This part closes a clock's steel drum, 92 outside and 91 bore, and holds what drives the alarm; 100,000 a year. Ahead of the drum's rear edge and up from its centre: a motor 20 x 15 x 25 lies upright, axis 8 ahead, top face 20 up; a 3 mm pivot pin ends 0.2 ahead, 34 up, with a moving hub's face at 5.5; the movement's back is at 21.2. Three pillars end 0.2 behind the edge at radius 38, 60 degrees either side of 12 and at 170 clockwise as seen from behind, for 2.2 screws. Two 11 mm knobs, 23 either side and 2.5 up, end 4.7 behind the edge and have 14 mm flanges 3.6 ahead that must be kept in. An AA cell, up to 14.5 x 50.5, is changed from outside, and a switch with ears 15 apart and a 3 mm lever moving 3 sits 19.5 right as seen from behind, 27 up. A strap over the motor takes 2.2 screws 22 either side, 16 up; the cell has a snap-on door 1.8 thick, and contacts of 0.3 brass, 7 wide, that clip over the ends of its bay.

One ABS moulding, with a back 1.8 thick, does all of this. A spigot 90.6 across and 4 deep centres it in the drum.

The knobs sit in dishes 17 across and 3.5 deep, so they stand only 2.7 proud; the dishes' floors, with 11.8 holes, keep the flanges in. The cell's bay, 56.8 x 15, is sunk from outside, and its floor stays 5 clear of the movement. A scoop beside one end takes a fingertip, and two ribs keep a reversed cell off the contact there.

Inside, two saddles and two end stops, 1.1 thick, cradle the motor. Bosses 6 high take the screws of motor and switch. The pivot boss has a 3.08 hole, so the pin also lines up the cover, and it stops 0.3 short of the hub.

Door tabs and latch hook into windows through the walls, and the contacts hook under the bay's floor, which spares the mould side cores.

The model, in FreeCAD:

```python
"""Back cover. Closes the drum, and carries the cell, the motor, the switch and the pivot pin's rear end.

The origin is the centre of the drum's front; z runs to the back, y to 12 o'clock and x to the right as seen from behind.
The drum's rear edge is at z = CASE_DEPTH.
"""

import FreeCAD as App
import Part
from FreeCAD import Vector
from math import copysign, cos, radians, sin, tan

CASE_R = 46
CASE_DEPTH = 49.5
CASE_T = 0.5
BORE_R = CASE_R - CASE_T
BELL_Z = 25
WALL, RIB, DRAFT, PLAY, ROOT_R = 1.8, 1.1, 0.6, 0.2, 0.45
PILOT = 1.7
SCREW_HOLE = 2.5
BOSS_D = 4.6
BOSS_H = 6
INNER = CASE_DEPTH + PLAY
BACK = INNER + WALL
BOSS_Z = INNER - BOSS_H
PILLAR_R = 38
PILLARS = [(PILLAR_R * sin(radians(a)), PILLAR_R * cos(radians(a))) for a in (-60, 60, 170)]
STEMS = [(-23, 2.5), (23, 2.5)]
DISH_D = 17
DISH_DEPTH = 3.5
DISH_WALL = 1.5
KNOB_D = 11
PIVOT_Y = 34
PIVOT_REAR_D = 3
PIVOT_BOSS = 6
PIVOT_SLIP = 0.08
HUB_D = 6
HUB_L = 22
HUB_FLOAT = 0.3
HUB_Z = BELL_Z - HUB_D / 2
MOTOR_Y = 20
MOTOR_Z = INNER - 8.2
MOTOR_D = 20
MOTOR_FLATS = 15
MOTOR_L = 25
STRAP_Y = 16
STRAP_X = 22
SWITCH_X = 19.5
SWITCH_Y = 27
SWITCH_EAR = 7.5
SWITCH_TRAVEL = 3
LEVER = 3
SWITCH_SCREWS, STRAP_SCREWS = [(SWITCH_X + s * SWITCH_EAR, SWITCH_Y) for s in (-1, 1)], [(s * STRAP_X, STRAP_Y) for s in (-1, 1)]
CELL_D = 14.3
CELL_Z = INNER - 7.7
BAY_Y, BAY_L, BAY_W, BAY_WALL, BAY_FLOOR = -20, 56.8, 15, 1.5, CELL_Z - CELL_D / 2
SCOOP, SCOOP_R, LEDGE = (16, -6), 8, 2  # room for a fingertip beside the cell's plus end
DOOR_L, DOOR_W, DOOR_R, DOOR_PLAY, TAB_X, TAB_W = 64, BAY_W + 2 * LEDGE, 5, 0.2, 12, 5
LATCH_EDGE = 13.3
LATCH_ROOT = -19
LATCH_NECK = 6
BARB = 1.2
BARB_W = 5
CLIP_T = 0.3
CLIP_W = 7
CLIP_Z = INNER - 0.3
CLIP_X = (BAY_L + BAY_WALL) / 2


def outline(corners, radii):
    """A closed wire through the corners, each rounded by its radius; 0 leaves it sharp."""
    starts, ends, arcs = [], [], []
    for i, (corner, radius) in enumerate(zip(corners, radii)):
        if radius == 0:
            starts.append(corner)
            ends.append(corner)
            arcs.append(None)
            continue
        before = (corners[i - 1] - corner).normalize()
        after = (corners[(i + 1) % len(corners)] - corner).normalize()
        half = before.getAngle(after) / 2
        start = corner + before * (radius / tan(half))
        end = corner + after * (radius / tan(half))
        middle = corner + (before + after).normalize() * (radius / sin(half) - radius)
        starts.append(start)
        ends.append(end)
        arcs.append(Part.Arc(start, middle, end).toShape())
    edges = []
    for i, arc in enumerate(arcs):
        edges.append(Part.LineSegment(ends[i - 1], starts[i]).toShape())
        if arc is not None:
            edges.append(arc)
    return Part.Wire(edges)


def turned(points):
    """A solid of revolution about z from corners (radius, z); a third size rounds the corner."""
    corners = [Vector(p[0], 0, p[1]) for p in points]
    radii = [p[2] if len(p) == 3 else 0 for p in points]
    return Part.Face(outline(corners, radii)).revolve(Vector(0, 0, 0), Vector(0, 0, 1), 360)


def placed(body, points):
    """Copies of a body, moved to each of the points."""
    return [body.translated(Vector(x, y, 0)) for x, y in points]


def upright(length, width, height, x, y, z):
    """A box centred on x and y, rising from z."""
    return Part.makeBox(length, width, height, Vector(x - length / 2, y - width / 2, z))


def boss(z, height, d=BOSS_D, draft=1):
    """A drafted boss with a rounded root, rising by height from the face at z."""
    root, sunk = d / 2 + abs(height) * tan(radians(draft)), z - copysign(0.5, height)
    return turned([(0, sunk), (root + 0.6, sunk), (root + 0.6, z), (root, z, ROOT_R), (d / 2, z + height), (0, z + height)])


def pilot(z, depth):
    """A cored hole for a tapping screw, from its mouth at z."""
    return turned([(0, z), (PILOT / 2 + 0.03, z), (PILOT / 2 + 0.03 - abs(depth) * tan(radians(DRAFT)), z + depth), (0, z + depth)])


def pin_hole(mouth, floor, d, lead, length):
    """A seat for the pivot pin, with a lead-in of that width and length."""
    return turned([(0, mouth), (d / 2 + lead, mouth), (d / 2, mouth + copysign(length, floor - mouth)), (d / 2, floor), (0, floor)])


def rounded(length, width, radius, z=0):
    x, y = length / 2, width / 2
    return outline([Vector(-x, -y, z), Vector(x, -y, z), Vector(x, y, z), Vector(-x, y, z)], [radius] * 4)


def scooped(block, scoop_r, height, draft=0):
    """A block over the cell's mouth, with the scoop at its side."""
    end_r = scoop_r - abs(height) * tan(radians(draft))
    scoop = turned([(0, 0), (scoop_r, 0), (end_r, height), (0, height)])
    return block.fuse(scoop.translated(Vector(*SCOOP, 0))).translated(Vector(0, BAY_Y, INNER))


def bay_block(height, wall=0):
    length, width, radius = BAY_L + 2 * wall, BAY_W + 2 * wall, 1 + wall
    inset = abs(height) * tan(radians(DRAFT))
    ends = [rounded(length, width, radius), rounded(length - 2 * inset, width - 2 * inset, radius - inset, height)]
    return scooped(Part.makeLoft(ends, True, True), SCOOP_R + wall, height, DRAFT)


def door_block(height, margin=0):
    door = Part.Face(rounded(DOOR_L + 2 * margin, DOOR_W + 2 * margin, DOOR_R + margin))
    return scooped(door.extrude(Vector(0, 0, height)), SCOOP_R + LEDGE + margin, height)


def make_bay():
    """The room for the cell; two ribs beside the plus contact hold a reversed cell off it, and their ramps lead the cell in."""
    bay = bay_block(BAY_FLOOR - INNER)
    for y in (BAY_Y - CLIP_W / 2 - 1, BAY_Y + CLIP_W / 2 + 1):
        sections = []
        for z, reach, width in ((0, 1.5, 1.2), (11.5, 1.4, 1), (14.5, -0.2, 0.9)):
            x1, x2 = BAY_L / 2 - reach, BAY_L / 2 + 1
            y1, y2 = y - width / 2, y + width / 2
            corners = [Vector(px, py, BAY_FLOOR + z) for px, py in ((x1, y1), (x2, y1), (x2, y2), (x1, y2), (x1, y1))]
            sections.append(Part.makePolygon(corners))
        bay = bay.cut(Part.makeLoft(sections, True, True))
    return bay


def make_dishes(wall=0):
    """The recesses for the knobs."""
    r, z = DISH_D / 2 + wall, BACK - DISH_DEPTH - wall
    return placed(turned([(0, z), (r - 1, z, 1 + wall), (r, BACK), (0, BACK)]), STEMS)


def motor_can():
    can = Part.makeCylinder(MOTOR_D / 2, MOTOR_L, Vector(0, MOTOR_Y, MOTOR_Z), Vector(0, -1, 0))
    return can.common(upright(2 * MOTOR_D, MOTOR_L, MOTOR_FLATS, 0, MOTOR_Y - MOTOR_L / 2, MOTOR_Z - MOTOR_FLATS / 2))


spigot, pivot_top = BORE_R - PLAY, HUB_Z + HUB_L + HUB_FLOAT
cover = turned([(0, BACK), (CASE_R, BACK, 0.5), (CASE_R, INNER), (spigot, INNER), (spigot - 0.05, INNER - 3), (spigot - 0.4, INNER - 4),
                (spigot - 1.25, INNER - 4), (spigot - 1.3, INNER, ROOT_R), (0, INNER)])
cover = cover.fuse(make_dishes(DISH_WALL))
cover = cover.fuse(door_block(-WALL, BAY_WALL))
cover = cover.fuse(bay_block(BAY_FLOOR - BAY_WALL - INNER, BAY_WALL))
cover = cover.removeSplitter()

# Motor cradle: two saddles and two end stops
saddle_h = INNER - MOTOR_Z - 1.5
inset = saddle_h * tan(radians(DRAFT))
x, y = (MOTOR_D + 3) / 2, RIB / 2
saddle = Part.makeWedge(-x, 0, -y, -y + inset, -x + inset, x, saddle_h, y, y - inset, x - inset)
saddle.rotate(Vector(0, 0, 0), Vector(1, 0, 0), -90)
saddle.translate(Vector(0, 0, INNER))
saddles = placed(saddle, [(0, MOTOR_Y - 2), (0, MOTOR_Y - MOTOR_L + 4)])
stops = [
    upright(10, RIB, 2.8, 0, y, INNER - 2.8)
    for y in (MOTOR_Y + RIB / 2 + 0.1, MOTOR_Y - MOTOR_L - RIB / 2 - 0.1)
]
cover = cover.fuse(saddles + stops).cut(motor_can())

cover = cover.fuse(placed(boss(INNER, -BOSS_H), STRAP_SCREWS + SWITCH_SCREWS))
cover = cover.cut(placed(pilot(BOSS_Z, BOSS_H + 0.6), STRAP_SCREWS + SWITCH_SCREWS))
cover = cover.fuse(placed(boss(INNER, pivot_top - INNER, PIVOT_BOSS), [(0, PIVOT_Y)]))
cover = cover.cut(placed(pin_hole(pivot_top, INNER + 0.4, PIVOT_REAR_D + PIVOT_SLIP, 0.6, 1), [(0, PIVOT_Y)]))
cover = cover.removeSplitter()
cover = cover.cut(make_bay())
cover = cover.cut(make_dishes())
cover = cover.cut(door_block(WALL))

# Windows for the door's tabs and latch, and saddles for the contacts
ledge, out = INNER - WALL, BAY_W / 2 + BAY_WALL
heel = LATCH_ROOT - LATCH_NECK - 0.5
windows = [
    upright(BARB_W + 1, 2 * BARB + 0.6, DOOR_PLAY, 0, BAY_Y - LATCH_EDGE, INNER),
    Part.makeBox(BARB_W / 2 + 0.5 - heel, LATCH_EDGE - out, 2 * WALL, Vector(heel, BAY_Y - LATCH_EDGE, ledge)),
]
for s in (-1, 1):
    windows += [
        upright(TAB_W + 1, 5, WALL + DOOR_PLAY, s * TAB_X, BAY_Y + DOOR_W / 2, ledge),
        upright(2.8 - BAY_WALL, CLIP_W + 0.4, WALL, s * (CLIP_X + 1.4), BAY_Y, ledge),
        upright(2.8, CLIP_W + 0.4, WALL, s * CLIP_X, BAY_Y, CLIP_Z - 2 * CLIP_T),
    ]
for window in windows:
    cover = cover.cut(window)

through = DISH_DEPTH + WALL
screw_hole = Part.makeCylinder(SCREW_HOLE / 2, through, Vector(0, 0, BACK - through))
stem_hole = Part.makeCylinder(KNOB_D / 2 + 2 * PLAY, through, Vector(0, 0, BACK - through))
slot = Part.Face(rounded(LEVER + SWITCH_TRAVEL + 1, LEVER + 1, 0.5, BACK - through)).extrude(Vector(0, 0, through))
cover = cover.cut(placed(screw_hole, PILLARS))
cover = cover.cut(placed(stem_hole, STEMS))
cover = cover.cut(placed(slot, [(SWITCH_X, SWITCH_Y)]))

result = cover.removeSplitter()
Part.show(result)
```
